Drivers, contactors and relays of a driverless carrier are wired on the bench and go into the vehicle as one unit. Design the plate that carries them, about 3.5 kg in all.

- Datum: drive axle on the centreline, y aft, in mm.
- It stands on four 10 mm high spacers over the vehicle's floor, with M5 screws at (±85, −240) and (±85, −457).
- Two motor drivers, each 40 wide and 170 long over their ears, take M4 screws from above at (±130, −247 and −403).
- Two device rails, 210 long, take M4 screws from above at (±70, −290) and (±70, −400).
- Front casters sweep a radius of 75 about (±175, −520). The motors end at y −203.
- Nothing can be held from below once it is fitted.
- 200 a year.

The bench unit is lifted in by hand, so I keep the plate light: 3 mm 5052 aluminium, laser cut and left flat.

Because no one can hold a nut underneath, eight M4 clinch nuts are pressed into 5.4 mm holes. They stand 2 mm below the plate, well within the spacers' 10 mm.

The casters decide the outline. The drivers need 310 mm of width, but at that width a front edge at y −467 would lie inside the casters' sweep. So the plate is 310 mm wide only for its rear 188 mm and 200 mm wide from there forward, where its corners pass the sweep by about 20 mm. The narrow part holds the front pair of mounting screws. The rear edge lies at y −230, 27 mm from the motors. Corners have 8 mm radii.

CAD program (CadQuery, mm):

```python
"""Electronics plate."""

import cadquery as cq

SIDES = (1, -1)
CLEAR = {3: 3.4, 4: 4.5, 5: 5.5, 6: 6.6, 8: 9}  # ISO 273 medium
CLINCH_HOLE = 5.4
PLATE_T = 3
PLATE_CORNER = 8
PLATE_Y = -230
PLATE_FIELDS = [(310, 188), (200, 237)]  # width, and length ahead of its rear edge
PLATE_SCREWS = [(s * 85, y) for y in (-240, -457) for s in SIDES]
DRIVER_X = 130
DRIVER_Y = -325
DRIVER_SCREWS = 156
POWER_Y = -290
LOGIC_Y = -400
DIN_SCREWS = 140


def grid(across, along, x=0, y=0):
    return [(x + s * across / 2, y + e * along / 2) for e in SIDES for s in SIDES]


def pair(across, x=0, y=0):
    return [(x + s * across / 2, y) for s in SIDES]


PLATE_NUTS = [*grid(2 * DRIVER_X, DRIVER_SCREWS, y=DRIVER_Y), *pair(DIN_SCREWS, y=POWER_Y), *pair(DIN_SCREWS, y=LOGIC_Y)]

plate = cq.Workplane("XY")
for width, length in PLATE_FIELDS:
    plate = plate.moveTo(0, PLATE_Y - length / 2).rect(width, length).extrude(PLATE_T)

plate = (
    plate.edges("|Z")
    .fillet(PLATE_CORNER)
    .faces(">Z")
    .workplane(origin=(0, 0, 0))
    .pushPoints(PLATE_SCREWS)
    .hole(CLEAR[5])
    .pushPoints(PLATE_NUTS)
    .hole(CLINCH_HOLE)
)

result = plate
```
